This piece holds down one edge of a quick-release camera plate. Zero is the top of a flat clamp base, 76 mm wide, and y runs sideways from the plate's centreline.

The camera plate is 44 mm long. On our side its edge slopes inwards at 45°, from y = 19 at 0.6 mm high to y = 14.6 at 5 mm. Above that it overhangs out to y = 21.

Two 6 mm shoulder screws stand in the base at y = 27.5, 22 mm apart, with 6 mm high shoulders. Under each head sits a spring stack, 12.5 mm across, that pushes down with 146 N when it's 1.5 mm high. A cam on the far side wedges the plate toward us and lifts this piece's inner edge about 0.6 mm off the base. The grip must hardly change with wear or plate tolerance.

The camera weighs 45 N. Used outdoors; 3,000 a year.

For a steady grip the springs must set the force, not the cam's travel. So the jaw rocks. Its underside is relieved by 0.6 mm, except for a 1.5 mm heel along the outer edge, so with the cam open the springs tip the nose down onto the base. As the cam shuts, the plate lifts the nose those 0.6 mm against the springs, until the jaw lies level, and a few hundredths more, which tip it onto the heel's outer edge. A slightly worn or narrow plate only lifts it a little less.

The lever arms give the grip. The springs act 9.4 mm from the heel's rocking edge and the plate about 19.4 mm from it: 2 × 146 × 9.4 / 19.4 = 141 N downwards, some three times the camera's weight. Under a slightly worn or narrow plate the jaw stays just short of level and rocks on the heel's inner edge, 1 mm nearer: 2 × 146 × 8.4 / 18.4 = 133 N, about 6% less.

The jaw is 4.5 mm thick, which leaves the springs their 1.5 mm under the screw heads and stays 0.5 mm below the plate's overhang. Its nose slopes at 45° to lie flat on the plate's edge. It runs the plate's full 44 mm, to spread the load.

The section is constant, so I saw it from an extruded 6061-T6 profile and only drill two 6.2 mm holes, loose enough on the screws to let it rock. Anodising protects the rubbing faces.

The model, in CadQuery:

```python
"""Jaw. It rocks on its heel under two stacks of disc springs. The shut cam has lifted its nose off the clamp, so that it presses the flank down with some 130 to 140 N, whatever the wear or the plate's tolerance."""

import cadquery as cq

RAIL_W = 76
JAW_SCREWS = [(x, 27.5) for x in (-11, 11)]
DOVETAIL_W = 38
DOVETAIL_LAND = 0.6
FLANK = DOVETAIL_W / 2 + DOVETAIL_LAND
CAMERA_PLATE_L = 44
JAW_T = 4.5
JAW_HEEL = 1.5
JAW_LIFT = 0.6
PIVOT_D = 6

JAW_BACK, JAW_NOSE = RAIL_W / 2 - 0.6, JAW_T - 0.8
JAW_SECTION = [(FLANK - JAW_LIFT, JAW_LIFT), (JAW_BACK - JAW_HEEL - JAW_LIFT, JAW_LIFT), (JAW_BACK - JAW_HEEL, 0), (JAW_BACK, 0), (JAW_BACK, JAW_T),
               (FLANK - JAW_NOSE, JAW_T), (FLANK - JAW_NOSE, JAW_NOSE)]

result = (
    cq.Workplane("YZ")
    .polyline(JAW_SECTION)
    .close()
    .extrude(CAMERA_PLATE_L / 2, both=True)
    .edges("|X and >Y")
    .fillet(0.5)
    .edges("|X and <Y and >Z")
    .fillet(0.3)
    .faces(">Z")
    .workplane(origin=(0, 0, JAW_T))
    .pushPoints(JAW_SCREWS)
    .hole(PIVOT_D + 0.2)
)
```
